A sliding bolt locks the handwheel of a laboratory machine. This part guides it. Positions: r behind the wheel's axis, h above it, w outwards from the mounting bracket's face.

- Bracket, 4 mm thick: 10.3 mm hole at r 101, h 4.5; 5.5 mm holes for M5 screws 13.5 mm before and behind it.
- Bolt: 9.94 mm across, 47 long, along r at h 0, w 36.5. Locked, its tip is at r 67.5; it draws back 6 mm.
- Its knob's 7 mm stem comes in from outside, at r 102 locked and 108 free. The part must stop it at both ends, and keep the bolt from turning.
- From above: an M6 ball plunger at r 90 and an M8 switch at r 115, their heads seated at h 17.
- Load: 210 N up or down on the bolt at r 70.
- Keep clear of the wheel (r 72), the cover (w 45) and a moving belt at w 14 to 24, whose back is at h -18 at r 80 and falls to the rear.
- 600 a year.

One block does all the jobs, so the bolt, its stops, the plunger and the switch stay in line. It is milled from 6061 aluminium, 42 x 25 x 46.5 mm with its 3 mm spigot, and anodised.

The block starts at r 80, 8 mm from the wheel, and reaches across the belt with about 7 mm to spare. When locked, the bolt still lies 34.5 mm deep in its reamed 10 mm bore.

The load acts 36.5 mm above the foot: 210 x 0.0365 = 7.7 N m. The two screws resist it over 12.5 mm, with about 620 N between them, which two M5 carry easily; their holes are 12 mm deep. A 10 mm spigot locates the foot.

The stem runs in a slot 13 mm long and 7.2 wide. Less the 7 mm stem, that is the 6 mm of travel, and the slot's sides keep the bolt from turning. The cross holes break into the bore, so it is reamed last.

The part in build123d (millimetres):

```python
"""Wheel lock guide. x is r, y is h and z is w + 72, so the foot stands at z = 72; it reaches over the belt. The knob's stem runs in the slot, which stops the bolt at both ends and keeps it from turning."""

from build123d import *

X, Y, Z = Vector(1, 0, 0), Vector(0, 1, 0), Vector(0, 0, 1)
ADD = Mode.ADD
CUT = Mode.SUBTRACT
LOW = (Align.CENTER, Align.CENTER, Align.MIN)


def seat(point, axis, x=None):
    """The place whose origin is point and whose z is axis."""
    return Plane(Vector(point), x_dir=x, z_dir=Vector(axis)).location


CHEEK_X = 60
FLANGE_T = 8
LATCH_X = 108.5
LATCH_TRAVEL = 6
LATCH_D = 10
LATCH_GUIDE_R, LATCH_GUIDE_Y, LATCH_GUIDE_X = (80, 122), (-8, 17), 115.5
LATCH_BRACKET_T = 4
LATCH_SPIGOT_D = 10
LATCH_SPIGOT_L = 3
LATCH_SCREW_PITCH = 27
LATCH_KNOB_AT = 108
LATCH_STEM_D = 7
LATCH_DETENT_AT = 90
LATCH_SWITCH_AT = 115


def outline(points, plane=Plane.XY):
    """A sketch through (u, v) points; a third number rounds that corner."""
    with BuildSketch(plane) as sketch:
        Polygon(*[p[:2] for p in points], align=None)
        for u, v, radius in (p for p in points if len(p) == 3):
            fillet(sketch.vertices().sort_by_distance((u, v, 0))[0], radius)
    return sketch.sketch


def rectangle(u0, u1, v0, v1, radius=0):
    return [(*p, radius) if radius else p for p in ((u0, v0), (u1, v0), (u1, v1), (u0, v1))]


def prism(points, plane, length, mode=ADD):
    extrude(outline(points, plane), length, dir=plane.z_dir, mode=mode)


def block(x0, x1, y0, y1, z0, z1, mode=ADD, radius=0):
    prism(rectangle(x0, x1, y0, y1, radius), Plane.XY.offset(z0), z1 - z0, mode)


def rods(points, way, d, length, mode=ADD):
    with Locations(*[seat(p, way) for p in points]):
        Cylinder(d / 2, length, align=LOW, mode=mode)


def holes(points, way, d, depth):
    rods(points, way, d, depth, CUT)


def at_z(points, z):
    return [(x, y, z) for x, y in points]


LATCH_FOOT = CHEEK_X + FLANGE_T + LATCH_BRACKET_T
LATCH_SPIGOT = (sum(LATCH_GUIDE_R) / 2, sum(LATCH_GUIDE_Y) / 2)
LATCH_SCREWS = [(LATCH_SPIGOT[0] + s * LATCH_SCREW_PITCH / 2, LATCH_SPIGOT[1]) for s in (-1, 1)]
LATCH_SLOT = (LATCH_KNOB_AT - LATCH_TRAVEL / 2, LATCH_STEM_D + LATCH_TRAVEL, LATCH_STEM_D + 0.2)      # middle, length, width

(front, back), top = LATCH_GUIDE_R, LATCH_GUIDE_Y[1]
with BuildPart() as guide:
    block(front, back, *LATCH_GUIDE_Y, LATCH_FOOT, LATCH_GUIDE_X, radius=1)
    rods([(*LATCH_SPIGOT, LATCH_FOOT)], -Z, LATCH_SPIGOT_D, LATCH_SPIGOT_L)
    chamfer(guide.faces().sort_by(Axis.Z)[0].edges(), 0.4)
    holes(at_z(LATCH_SCREWS, LATCH_FOOT), Z, 5, 12)
    holes([(front, 0, LATCH_X)], X, LATCH_D, back - front)
    for at, d in ((LATCH_DETENT_AT, 6), (LATCH_SWITCH_AT, 8)):
        holes([(at, top, LATCH_X)], -Y, d, top)
    with BuildSketch(Plane((LATCH_SLOT[0], 0, LATCH_X))):
        SlotOverall(*LATCH_SLOT[1:])
    extrude(amount=LATCH_GUIDE_X - LATCH_X, mode=CUT)

result = guide.part
```
